Forty a year, two per tractor: the lower link that carries and pulls an implement.

From the centre of its front ball joint, with the link level, the hitch ball lies 732 mm back and 65 down. Both joints are weld-on eyes: 90 mm across and 32 wide in front, 76 and 26 behind. The lift rod comes from above, with a 22 mm pin at 542 back and 10 up. Its fork is 40 mm deep fore and aft, has a 22 mm gap and a slot 58 mm long from the pin, and leans up to 33° from square to the link. Growers want a second pin position nearer the front, for more lift height.

With the link raised, a sway stop stands 12 mm inward of the joints' middle plane, 155 mm back; lower down it leaves more room.

Loads: 4.4 kN down at the hitch ball, which includes bumps, and 14 kN of pull if the implement catches on one side.

The fork's gap and the sway stop limit the thickness. A 20 mm plate leaves 2 mm of play in the fork and, when raised, 2 mm at the stop. Its flat side is also what the stop touches.

The link is 78 mm high. The second hole is at 460 mm, level with the first, so the ball rises about 18% more for the same rod travel. It is the harder case: 4.4 kN × 272 mm = 1.2 kN m, or 73 MPa at the edge above the hole. The pull by itself gives some 50 MPa nearer the ball, since the line between the joints runs below the plate's middle. S355 takes both and welds well to the eyes.

Both pin holes lie 29 mm under the upper edge. With the fork leaning 33°, the edge reaches 48 mm into the 58 mm slot and stays clear.

Laser cutting gives the drop to the ball without forging or bending, and cuts round hollows in which the eyes seat themselves for welding. There is also a sloping 56 × 20 mm slot ahead of the ball.

CAD program (FreeCAD, mm):

```python
"""Lower link. About its pivot. A ball end is welded into the hollow at each end."""

import math

import FreeCAD as App
import Part
from FreeCAD import Vector

LOOSE = 0.5
LINK_T = 20
LINK_H = 78
LINK_PIVOT = (680, 475)
LINK_PIN = (1222, 485)
HITCH_BALL = (1412, 410)
LINK_SPARE, LINK_SLOT = (1140, LINK_PIN[1]), ((1316, 472), 56, 20, -22)  # a second hole for the lift rod; a slot's middle, length, width and slope
BALL_END, PIVOT_END = dict(d=76, eye=26, ball=44, bore=22.4, wide=35), dict(d=90, eye=32, ball=56, bore=28.7, wide=45)  # categories 1 and 2
PIN_D = 22


def outline(*corners):
    """A flat shape through its corners; a third number rounds that corner."""
    points = [Vector(c[0], 0, c[1]) for c in corners]
    edges = []
    first = last = None
    for i, c in enumerate(corners):
        start = end = points[i]
        arc = None
        if len(c) == 3:
            radius = c[2]
            back = (points[i - 1] - points[i]).normalize()
            ahead = (points[(i + 1) % len(points)] - points[i]).normalize()
            half = back.getAngle(ahead) / 2
            start = points[i] + back * (radius / math.tan(half))
            end = points[i] + ahead * (radius / math.tan(half))
            middle = points[i] + (back + ahead).normalize() * (radius / math.sin(half) - radius)
            arc = Part.Arc(start, middle, end).toShape()
        if last is None:
            first = start
        else:
            edges.append(Part.LineSegment(last, start).toShape())
        if arc:
            edges.append(arc)
        last = end
    edges.append(Part.LineSegment(last, first).toShape())
    return Part.Face(Part.Wire(edges))


def holes(d, places):
    """Round holes through the link."""
    return [Part.makeCylinder(d / 2, 2 * LINK_T, Vector(u, -LINK_T, v), Vector(0, 1, 0)) for u, v in places]


def slot(place, length, width, slope):
    """A slot through the link, with round ends."""
    a = math.radians(slope)
    along, across = Vector(math.cos(a), 0, math.sin(a)), Vector(-math.sin(a), 0, math.cos(a))
    centre = Vector(place[0], -LINK_T, place[1])
    straight, side = along * ((length - width) / 2), across * (width / 2)
    p1, p2 = centre - straight - side, centre + straight - side
    p3, p4 = centre + straight + side, centre - straight + side
    wire = Part.Wire([
        Part.LineSegment(p1, p2).toShape(),
        Part.Arc(p2, centre + along * (length / 2), p3).toShape(),
        Part.LineSegment(p3, p4).toShape(),
        Part.Arc(p4, centre - along * (length / 2), p1).toShape(),
    ])
    return Part.Face(wire).extrude(Vector(0, 2 * LINK_T, 0))


pin, spare, middle, ball = ((x - LINK_PIVOT[0], z - LINK_PIVOT[1]) for x, z in (LINK_PIN, LINK_SPARE, LINK_SLOT[0], HITCH_BALL))
h = LINK_H / 2
profile = outline((20, 9 - h), (90, -h, 100), (622, -h, 25), (ball[0] - 26, ball[1] - 22), (ball[0] + 20, ball[1] + 28), (658, h - 4, 50), (560, h), (90, h, 100), (20, h - 9))
profile.translate(Vector(0, -LINK_T / 2, 0))
link = profile.extrude(Vector(0, LINK_T, 0))
cutters = holes(PIVOT_END["d"], [(0, 0)])
cutters += holes(PIN_D + LOOSE, [pin, spare])
cutters.append(slot(middle, *LINK_SLOT[1:]))
cutters += holes(BALL_END["d"], [ball])
for cutter in cutters:
    link = link.cut(cutter)

result = link
Part.show(result)
```
